Design the top board of a tall bookcase cabinet, 300 a year.

- It closes the carcass, holds the heads of three uprights in line and takes the pull of two wall ties.
- Datum: middle of the front edge, on the underside; y runs back.
- Uprights: each 16 thick, centred at x = −442, 0 and 442. From each, 8 mm pins stand 10 up at y = 40, 200, 360.
- The outer uprights' outside faces are at x = ±450 and their rear edges at y = 400. The board ends flush with them.
- Back sheet: 6 thick, between y = 394 and 400. It reaches 11.5 above the underside between x = ±434. Its 3 mm screws sit 5 up, at x = ±71, ±221, ±371.
- Door stop below: 3 mm screws at x = −60 and −28, y = 26.
- Wall ties above: 4 mm screws at x = ±221, y = 308 and 332, through plates that lie between y = 297.5 and 342.5. At worst, each tie pulls back with 165 N and up with 235 N, at its plate's rear edge.
- The sheet's upper edge must not show from the sides or above.

The outer uprights and the back fix the outline at 900 × 400. Acacia board 16 thick leaves 5.5 mm above the 10.5 mm deep pin holes, so nothing breaks through the upper face.

The back's edge is hidden in a rebate 6 wide and 12 high, under a 4 mm lip. The rebate stops at x = ±440, so it can't be seen from the ends. The router leaves 3 mm radii there, clear of the sheet.

Each wall tie pulls up with 235 N behind its rear screw, which prying loads with about 300 N; the rest is shear. Pilots 13 deep give those screws nearly the full thickness without coming through. The door stop's pilots are 13.5 deep from below.

The corners and the upper edges are rounded to 1.5 mm, because hands and dusters meet them.

CAD program (FreeCAD, mm):

```python
"""Top. Its inner face lies on z = 0."""

import FreeCAD as App
import Part
from FreeCAD import Vector

WIDTH = 900
DEPTH = 400
PANEL = 16
EASE = 1.5  # radius of the outer edges; the others are broken by sanding
CUTTER_R = 3  # left in the ends of stopped grooves
LEFT, RIGHT = -1, 1
INNER_X = WIDTH / 2 - PANEL
CUBBY_X = (INNER_X + PANEL / 2) / 2
UPRIGHT_X = [-INNER_X - PANEL / 2, 0, INNER_X + PANEL / 2]
DOWEL_D = 8
DOWEL_Y = [40, 200, 360]
FACE_BORE = 10.5
PLY = 6
REBATE = 12
TOP_REBATE_L = 2 * (INNER_X + 2 * CUTTER_R)
INNER_D = DEPTH - PLY
BACK_SCREW_IN = 5  # above the inner face
RIM_SCREWS = [-150, 0, 150]
RIM_X = [hand * CUBBY_X + step for hand in (LEFT, RIGHT) for step in RIM_SCREWS]
BACK_PILOT = (2.1, 15)
STOP_PILOT = (2.1, 13.5)
STRAP_PILOT = (2.8, 13)
STRAP_SCREWS_Y = [-12, 12]
STRAPS = [(hand * CUBBY_X, 320) for hand in (LEFT, RIGHT)]
STRAP_SCREWS = [(x, y + dy) for x, y in STRAPS for dy in STRAP_SCREWS_Y]
STOP_D = 20
STOP_X = {LEFT: -44, RIGHT: 62}
STOP_SCREWS_X = [-16, 16]


def bores(points, direction, d, depth):
    """Cylinders that reach from the points along the direction."""
    return [Part.makeCylinder(d / 2, depth, point, direction) for point in points]


# stopped rebate
rebate = Part.makeBox(TOP_REBATE_L, 2 * PLY, REBATE, Vector(-TOP_REBATE_L / 2, INNER_D, 0))
upright_edges = [e for e in rebate.Edges if e.BoundBox.ZLength > REBATE / 2]
rebate = rebate.makeFillet(CUTTER_R, upright_edges)

dowel_points = [Vector(x, y, 0) for x in UPRIGHT_X for y in DOWEL_Y]
back_points = [Vector(x, INNER_D, BACK_SCREW_IN) for x in RIM_X]
stop_points = [Vector(STOP_X[LEFT] + dx, PANEL + STOP_D / 2, 0) for dx in STOP_SCREWS_X]
strap_points = [Vector(x, y, PANEL) for x, y in STRAP_SCREWS]

panel = Part.makeBox(WIDTH, DEPTH, PANEL, Vector(-WIDTH / 2, 0, 0))
outer_edges = [e for e in panel.Edges if e.BoundBox.ZMax > PANEL / 2]
panel = panel.makeFillet(EASE, outer_edges)

result = panel.cut(
    [rebate]
    + bores(dowel_points, Vector(0, 0, 1), DOWEL_D, FACE_BORE)
    + bores(back_points, Vector(0, -1, 0), *BACK_PILOT)
    + bores(stop_points, Vector(0, 0, 1), *STOP_PILOT)
    + bores(strap_points, Vector(0, 0, -1), *STRAP_PILOT)
)
Part.show(result)
```
